In a 48 V pallet robot, the main fuse feeds the contactor beside it. Design the link between their terminals: two M5 studs, parallel, 32 mm apart, with seats at the same height. It carries 46 A continuously and 92 A for a second; the fuse is rated 60 A. Each stud has an M5 nut, 8 mm across flats, and an insulating cap 12 mm in diameter. The units' other studs stand 30 mm to one side and are capped in the same way. One per robot makes 1,500 a year.

Over 32 mm a flat copper strip is simpler than a cable with two crimped lugs. It is laser cut from 1.52 mm sheet, tumbled to take off the burr, and tinned so that the contact faces don't oxidise.

The strip is 48 x 16 mm with 4 mm corners and two 5.5 mm holes 32 apart. The narrowest place is beside a hole: 10.5 x 1.52 = 16 mm² of copper. At 46 A that is 2.9 A/mm², and at the fuse's 60 A it is 3.8. The heat between the studs is about 0.05 W.

The 16 mm width also gives the nut a full seat all round. The edge stays 16 mm from the caps on the neighbouring studs.

The caps cover only the nuts. Without a coat, the strip is bare for the 20 mm between them and for 2 mm beside them, and it is live at 48 V even with the contactor open: a dropped spanner could short it. So its top and edges are powder coated with epoxy, 0.1 mm thick, after tinning; the coat cures at about 180 °C, and tin melts only at 232. An 11 mm round is masked at each hole: it clears the nut, 9.2 mm over its corners, and the coat reaches 0.5 mm under the cap. The underside stays bare for the studs' seats.

The model, in build123d:

```python
"""Bus bar."""

from build123d import *

THIN = 1.52
CONTACTOR_AT = (190, 277)
FUSE_AT = (190, 245)
CUT = Mode.SUBTRACT
SIDES = (-1, 1)


def discs(d, points=((0, 0),)):
    with BuildSketch() as sketch:
        with Locations(*points):
            Circle(d / 2)
    return sketch.sketch


def rects(w, h, r=0, points=((0, 0),)):
    with BuildSketch() as sketch:
        with Locations(*points):
            RectangleRounded(w, h, r) if r else Rectangle(w, h)
    return sketch.sketch


def pad(sketch, start, end, taper=0, mode=Mode.ADD, on=Plane.XY):
    """Extrudes a sketch from one level of a plane to another; with taper it narrows on the way."""
    base, solids = on.offset(start), []
    way = base.z_dir * (1 if end > start else -1)
    for face in (base * sketch).faces():
        solid = Solid.extrude(face, way * abs(end - start))
        if taper:
            walls = [f for f in solid.faces() if abs(f.normal_at().dot(way)) < 0.5]
            solid = solid.draft(walls, Plane(base.origin, z_dir=way), taper)
        solids.append(solid)
    add(solids, mode=mode)


def holes(d, points, start, end, on=Plane.XY):
    pad(discs(d, points), start, end, mode=CUT, on=on)


CLEAR = {3: 3.4, 4: 4.5, 5: 5.5, 6: 6.6, 8: 9, 10: 11}
BUS_SPAN = CONTACTOR_AT[1] - FUSE_AT[1]

# Epoxy coated on top and edges, but for an 11 mm round at each hole; the underside is bare
with BuildPart() as part:
    pad(rects(BUS_SPAN + 16, 16, 4), 0, THIN)
    holes(CLEAR[5], [(end * BUS_SPAN / 2, 0) for end in SIDES], 0, THIN)

result = part.part
```
